- The level plate on top of a robot's frame, which carries the turning neck and its drive. 3,000 a year, indoors.
- Datum: the pan axis; x to the rear, y sideways.
- Frame posts: M4 threads at x = ±103, y = ±74 and ±90.
- Neck support, above: 3.5 mm thread-forming screws, driven from below, at (±38, ±38), 4 mm pins at (0, ±47).
- Pan motor, below: 7 mm pilot at (-50, 0), two M3 screws 17 mm apart across x. Its pinion must keep 50 mm from the pan axis.
- A tab on the neck, 16 mm wide, hangs down past the plate 29 to 32 mm from the axis. It swings 90° each way from the rear, and needs a hard stop before 100°.
- Below: rubber buffers with M3 x 4 studs 31 mm out at ±120°, and a switch with M3 screws at (46, ±7).
- Above: M4 pillars at (-66, ±75) and (84, ±75).
- Cables pass the middle through a bushing for a 30 mm hole.
- Loads: 20 N m from the neck in a 3 g knock; 2.6 N m at the stop.

Nearly everything here is a hole in one plane, so a flat laser-cut plate of 236 x 206 mm is enough. The knock puts 20 N m into screws 76 mm apart, about 130 N each.

I take 3 mm S235 because buffers and switch screw straight into it: an M3 thread gets six turns. The pillars have holes for self-clinching nuts.

The gear centres matter most, and a laser edge isn't good enough for them. The motor's pilot hole and one pin hole are therefore reamed with 0.04 mm play. The second pin stands in a slot, which fixes the angle without fighting the first.

The tab passes through a curved slot, 7 mm wide. The buffers stop it at about 95°, and the slot's rounded end at about 97° if the rubber gives way. There 2.6 N m at 31 mm is only 84 N on the plate's edge.

CAD program (CadQuery, mm):

```python
"""Top plate. The origin lies on the pan axis at floor level, so the plate's underside is at z = 501."""

import math

import cadquery as cq

CLEAR_M3, CLEAR_M4 = 3.4, 4.5
PILLARS = [(x + 9, y) for x in (-75, 75) for y in (-75, 75)]
TOP_Z = 501
TOP_T = 3
POST_X = 118
POST_Y = 82
POST_W = 42
SIDE_Y = POST_Y + POST_W / 2
POST_SCREW_IN = 15
POST_SCREW_Y = 8
CLINCH_M4 = 5.4
NECK_GROMMET_D = 30
SUPPORT_LEGS = [(x, y) for x in (-38, 38) for y in (-38, 38)]
SUPPORT_PINS, SUPPORT_PIN_D, PILOT_PLAY = [(0, -47), (0, 47)], 4, 0.04
PAN_MODULE = 1
PINION_TEETH = 20
GEAR_TEETH = 80
PAN_CENTRES = PAN_MODULE * (PINION_TEETH + GEAR_TEETH) / 2
SMALL_PITCH = 17
SMALL_PILOT = 7
FLAG_R = 31
FLAG_SLOT = 7
STOP_ANGLE = 106
BUFFER_ANGLE, HOME_SCREWS = 120, [(46, -7), (46, 7)]
POST_SCREWS = [(u * (POST_X - POST_SCREW_IN), v * POST_Y + w * POST_SCREW_Y) for u in (-1, 1) for v in (-1, 1) for w in (-1, 1)]
PAN_MOTOR_SCREWS = [(-PAN_CENTRES, side * SMALL_PITCH / 2) for side in (-1, 1)]


def polar(r, angle):
    """The point at a radius and an angle in degrees."""
    a = math.radians(angle)
    return r * math.cos(a), r * math.sin(a)


def slot_tip(side):
    """The outermost point of the flag slot's round end."""
    x, y = polar(FLAG_R, side * STOP_ANGLE)
    dx, dy = polar(FLAG_SLOT / 2, side * (STOP_ANGLE + 90))
    return x + dx, y + dy


PAN_BUFFERS = [polar(FLAG_R, side * BUFFER_ANGLE) for side in (-1, 1)]
SLOT_IN, SLOT_OUT = FLAG_R - FLAG_SLOT / 2, FLAG_R + FLAG_SLOT / 2

plate = (
    cq.Workplane("XY", origin=(0, 0, TOP_Z))
    .box(2 * POST_X, 2 * SIDE_Y, TOP_T, centered=(True, True, False))
    .edges("|Z")
    .fillet(14)
)

# its ends stop the pan flag, behind the buffers
plate = (
    plate.faces(">Z")
    .workplane(origin=(0, 0, 0))
    .moveTo(*polar(SLOT_OUT, -STOP_ANGLE))
    .threePointArc((SLOT_OUT, 0), polar(SLOT_OUT, STOP_ANGLE))
    .threePointArc(slot_tip(1), polar(SLOT_IN, STOP_ANGLE))
    .threePointArc((SLOT_IN, 0), polar(SLOT_IN, -STOP_ANGLE))
    .threePointArc(slot_tip(-1), polar(SLOT_OUT, -STOP_ANGLE))
    .close()
    .cutBlind(-TOP_T)
)

result = (
    plate.faces(">Z")
    .workplane(origin=(0, 0, 0))
    .pushPoints([(0, -75), (0, 75)])
    .slot2D(80, 26)
    .cutBlind(-TOP_T)
    # one of the neck support's pins stands in a slot, the other in a reamed hole
    .pushPoints(SUPPORT_PINS[1:])
    .slot2D(SUPPORT_PIN_D + 2, SUPPORT_PIN_D + 0.1, 90)
    .cutBlind(-TOP_T)
    .pushPoints(SUPPORT_PINS[:1])
    .hole(SUPPORT_PIN_D + PILOT_PLAY)
    .pushPoints(POST_SCREWS)
    .hole(CLEAR_M4 + 0.3)
    .pushPoints(PILLARS)
    .hole(CLINCH_M4)
    .pushPoints(SUPPORT_LEGS)
    .hole(3.9)
    .pushPoints(PAN_BUFFERS + HOME_SCREWS)
    .hole(3)
    .pushPoints(PAN_MOTOR_SCREWS)
    .hole(CLEAR_M3)
    .pushPoints([(0, 0)])
    .hole(NECK_GROMMET_D)
    .pushPoints([(-PAN_CENTRES, 0)])
    .hole(SMALL_PILOT + PILOT_PLAY)
)
```
